This rail joins two uprights of a welded cart frame and carries the deck. The rest of the frame is 31.75 mm square steel tube with 3 mm walls.

Measure x from the rear upright's front face, along the rail's centreline, and z up from it. The rail butts on that face. At x 415 it meets a knee tube that slopes down at 45°, with equal cuts. Deck spacers stand on top at x 115, 280 and 350, each held by an M5x45 screw from below. A Ø12.7 post is welded to the outer side at x 363.

At x 35 the side shell hooks on by a stud: neck 6, head 12, with 3.5 mm between head and collar. It enters at z 3 and drops 9 mm.

A person leaning on the deck puts 250 N on one rail. Left and right should be the same piece. 600 a year, coated after welding.

With 250 N at mid span and both ends taken as hinged, the rail sees 250 x 0.415 / 4 = 26 N m. The frame's own 31.75 x 3 mm tube in S235 then has about 10 MPa at a section with screw holes. Strength doesn't decide, so I keep the common tube: it welds flush to its neighbours, and its 3 mm wall fits the stud's 3.5 mm grip.

The tube is sawn square at the rear and at 22.5° in front, half of the knee's 45°, so that both cut faces match. The top side is the longer one.

Three 5.5 mm holes go through top and bottom for the deck's screws.

The keyhole has a Ø14 entry for the 12 mm head and an 8 mm slot below it. The slot's bottom lies at z -9, where the 6 mm neck comes to rest with its centre at -6. It is cut through both side walls, so one piece serves left and right.

The model, in CadQuery:

```python
"""Top rail."""

import math
import cadquery as cq

INCH = 25.4

CLEAR = {2: 2.4, 2.5: 2.9, 3: 3.4, 4: 4.5, 5: 5.5, 6: 6.6, 8: 9}

POST, POST_WALL, POST_X = 1.25 * INCH, 3, (-313, -141, 359)  # welded frame
HOOK_NECK = 6
KEYHOLE_ENTRY, KEYHOLE_SLOT, HOOK_DROP, HOOK_LOW = 14, 8, 9, 6  # a stud drops so far from the entry, and lies so far under a rail's middle


def keyhole(x):
    """The middles of a keyhole's entry and of its slot's round end, in a tube's side view."""
    return [(x, rise - HOOK_LOW) for rise in (HOOK_DROP, (KEYHOLE_SLOT - HOOK_NECK) / 2)]


def frame_tube(length, mitre):
    """Square tube from x = 0 to length on its centre line; a mitre lengthens its +z side."""
    lead = POST / 2 * math.tan(math.radians(mitre))
    bore = POST - 2 * POST_WALL
    outside = cq.Workplane("YZ").rect(POST, POST).extrude(length + POST).edges("|X").fillet(POST_WALL + 1)
    inside = cq.Workplane("YZ").rect(bore, bore).extrude(length + POST).edges("|X").fillet(1)
    side = (
        cq.Workplane("XZ")
        .polyline([(0, -POST), (length - 2 * lead, -POST), (length + 2 * lead, POST), (0, POST)])
        .close()
        .extrude(POST, both=True)
    )
    return outside.cut(inside).intersect(side)


KNEE_X, MITRE = 290, 22.5
RAIL_FROM = POST_X[1] + POST / 2
TOP_STUD = -90
RAIL_BLOCK_X, HUMP_BLOCK_X = -10, (155, 225)

# Holes through both walls, from the +z face
block_holes = (
    cq.Workplane("XY")
    .pushPoints([(x - RAIL_FROM, 0) for x in (RAIL_BLOCK_X, *HUMP_BLOCK_X)])
    .circle(CLEAR[5] / 2)
    .extrude(POST, both=True)
)

# Through both side walls, so that one piece serves left and right
entry, end = keyhole(TOP_STUD - RAIL_FROM)
key_entry = cq.Workplane("XZ").center(*entry).circle(KEYHOLE_ENTRY / 2).extrude(POST, both=True)
key_slot = (
    cq.Workplane("XZ")
    .center(entry[0], (entry[1] + end[1]) / 2)
    .slot2D(entry[1] - end[1] + KEYHOLE_SLOT, KEYHOLE_SLOT, 90)
    .extrude(POST, both=True)
)

result = frame_tube(KNEE_X - RAIL_FROM, MITRE).cut(block_holes).cut(key_entry).cut(key_slot)
```
